- Connects a small water spray valve to a swivel clamp, so that the spray can be aimed.
- Clamp: plastic, with a 10.05 mm bore 33 mm deep, closed at the bottom. An M6 screw presses on the rod from the side.
- Valve: brass, with an M8 socket 11.5 mm deep in a flat face 15 mm across. The face should stand at least 5 mm clear of the clamp's mouth.
- Valve, coil and nozzle weigh 225 g. Someone tugging the tubes may add 50 N in any direction, up to 33 mm to the side of the rod's axis and 9 mm beyond the face.
- Constantly damp with water mist.
- 48 a year.

Constant damp rules out plated steel, whose thread and clamping mark would rust first. I take 303 stainless, because it turns easily, in 10 mm bright bar that fits the clamp's bore without machining.

The plain length is 40 mm: 33 in the clamp and 7 showing, which keeps the valve clear when it is turned. One end is turned to an M8 thread 8 mm long. Between thread and shoulder lies a relief of 6.2 mm diameter, 2.5 long, so the shoulder pulls up flat on the valve's face. The end stops 1 mm short of the socket's bottom.

That relief is the weakest place. A 50 N tug on a tube has a lever of up to 34 mm and gives 1.7 N m there, or some 73 MPa. 303 yields at 190 MPa or more, so it holds. A small chamfer at the other end helps it into the clamp.

The model, in build123d:

```python
"""Mist rod."""

from build123d import *

HANGING = (Align.CENTER, Align.CENTER, Align.MAX)
PITCH = {3: 0.5, 4: 0.7, 5: 0.8, 6: 1, 8: 1.25, 10: 1.5, 12: 1.75}
CORE = {3: 2.5, 4: 3.3, 5: 4.2, 6: 5, 8: 6.8, 10: 8.5, 12: 10.2}
CLEARANCE = {3: 3.4, 4: 4.5, 5: 5.5, 6: 6.6, 8: 9, 10: 11, 12: 14}
COUNTERBORE = {3: 6.5, 4: 8, 5: 10, 6: 11, 8: 15}
HEADS = {  # diameter, height, key
    "Cap": {3: (5.5, 3, 2.5), 4: (7, 4, 3), 5: (8.5, 5, 4), 6: (10, 6, 5), 8: (13, 8, 6)},
    "Button": {4: (7.6, 2.2, 2.5), 5: (9.5, 2.75, 3), 6: (10.5, 3.3, 4), 8: (14, 4.4, 5)},
    "Countersunk": {d: (2.24 * d, 0.62 * d, key) for d, key in ((4, 2.5), (5, 3), (6, 4), (8, 5))},
}
ROD_D = 10
ROD_L = 40
ROD_THREAD = 8


def aim(point, way):
    """A place whose z points along `way`."""
    return Plane(origin=point, z_dir=way).location


def blind_depth(size, thread):
    return round(thread + 4 * PITCH[size])


def bore(tables):
    """Cuts the holes in the part that is being built."""
    for h in tables:
        with Locations(*[aim(p, -h.along) for p in h.points]):
            Cylinder((CLEARANCE[h.size] if h.kind in ("sink", "cbore") else h.size) / 2, h.depth, align=HANGING, mode=Mode.SUBTRACT)
            if h.kind == "sink":
                head = HEADS["Countersunk"][h.size][0] / 2
                Cone(0, head, head, align=HANGING, mode=Mode.SUBTRACT)
            if h.kind == "cbore":
                Cylinder(COUNTERBORE[h.size] / 2, h.step, align=HANGING, mode=Mode.SUBTRACT)
            if h.kind == "blind":
                Cylinder(CORE[h.size] / 2, blind_depth(h.size, h.depth), align=HANGING, mode=Mode.SUBTRACT)


def outline(points, radius=0):
    with BuildSketch() as shape:
        with BuildLine():
            Polyline(*points, close=True)
        make_face()
        if radius:
            fillet(shape.vertices(), radius)
    return shape.sketch


def turned(points, holes=()):
    """A solid of revolution about z through (radius, z)."""
    with BuildPart() as piece:
        revolve(Plane.XZ * outline(points), Axis.Z)
        bore(holes)
    return piece.part


ROD_RELIEF_D, ROD_RELIEF = 6.2, 2.5

r, top = ROD_D / 2, ROD_L + ROD_RELIEF + ROD_THREAD
shank = [(0, 0), (r - 0.5, 0), (r, 0.5), (r, ROD_L), (ROD_RELIEF_D / 2, ROD_L), (ROD_RELIEF_D / 2, ROD_L + ROD_RELIEF)]

result = turned(shank + [(4, ROD_L + ROD_RELIEF), (4, top - 1), (3, top), (0, top)])
```
